- Seals a piston in an oval bore, 34.1 x 16 mm with fully round ends. Air at 1.5 to 8 bar comes from one side only.
- The groove's floor is an oval of 29.7 x 11.6 mm on the same centre, which leaves a gap of 2.2 mm all round. The groove is 3.5 mm long.
- The bore is anodised aluminium, except at the top, where a plastic belt closes a slot.
- Motion: 100 mm strokes at up to 1 m/s, greased, five million of them.
- Fitting: the bore's end opens by 0.7 mm a side at 30°.
- 3,000 a year.

Air comes from one side, so a cup section suits: pressure opens its two lips against bore and groove, and at 1.5 bar the lips still touch by their own squeeze. Each stands out 0.25 mm as moulded, which makes 2.7 mm across the lips for a gap of 2.2 mm. The bore's 0.7 mm lead-in gathers them without cutting.

The heel is 0.15 mm inside the gap on each side, so only the lips rub. The cup is 1.5 mm deep, in a seal 3.2 mm long, and 0.3 mm stays free along the groove so that air can get behind the lips.

The section follows the oval unchanged. Nitrile rubber stands oil and grease, and the ring is compression moulded with its parting line on the end face of the lips. The sealing edges lie on that line, so the flash there must be trimmed clean.

CAD program (FreeCAD, mm):

```python
"""Piston seal. A cup seal as moulded: both lips stand out by their squeeze. Its heel is at x = 0."""

import FreeCAD as App
import Part
from FreeCAD import Vector

BORE_W = 34.1
BORE_H = 16
SEAL_H = 2.2
SEAL_L, SEAL_SQUEEZE, SEAL_HEEL, SEAL_LIP, SEAL_CUP = 3.2, 0.25, 0.15, 0.8, 1.5


def oval_ring(section):
    """Sweeps a section, drawn as (x, depth inside the bore), once round the oval."""
    straight, r = (BORE_W - BORE_H) / 2, BORE_H / 2
    points = [Vector(x, -straight, r - depth) for x, depth in section]
    face = Part.Face(Part.makePolygon(points + points[:1]))
    side = face.extrude(Vector(0, 2 * straight, 0))
    end = face.revolve(Vector(0, -straight, 0), Vector(1, 0, 0), 180)
    # the other side and end are the same, half a turn round the bore's axis
    others = [s.rotated(Vector(0, 0, 0), Vector(1, 0, 0), 180) for s in (side, end)]
    return side.multiFuse([end] + others).removeSplitter()


outer, inner = -SEAL_SQUEEZE, SEAL_H + SEAL_SQUEEZE
section = [(0, SEAL_HEEL), (SEAL_L, outer), (SEAL_L, outer + SEAL_LIP), (SEAL_L - SEAL_CUP, SEAL_H / 2 - SEAL_HEEL), (SEAL_L - SEAL_CUP, SEAL_H / 2 + SEAL_HEEL),
           (SEAL_L, inner - SEAL_LIP), (SEAL_L, inner), (0, SEAL_H - SEAL_HEEL)]

result = oval_ring(section)
Part.show(result)
```
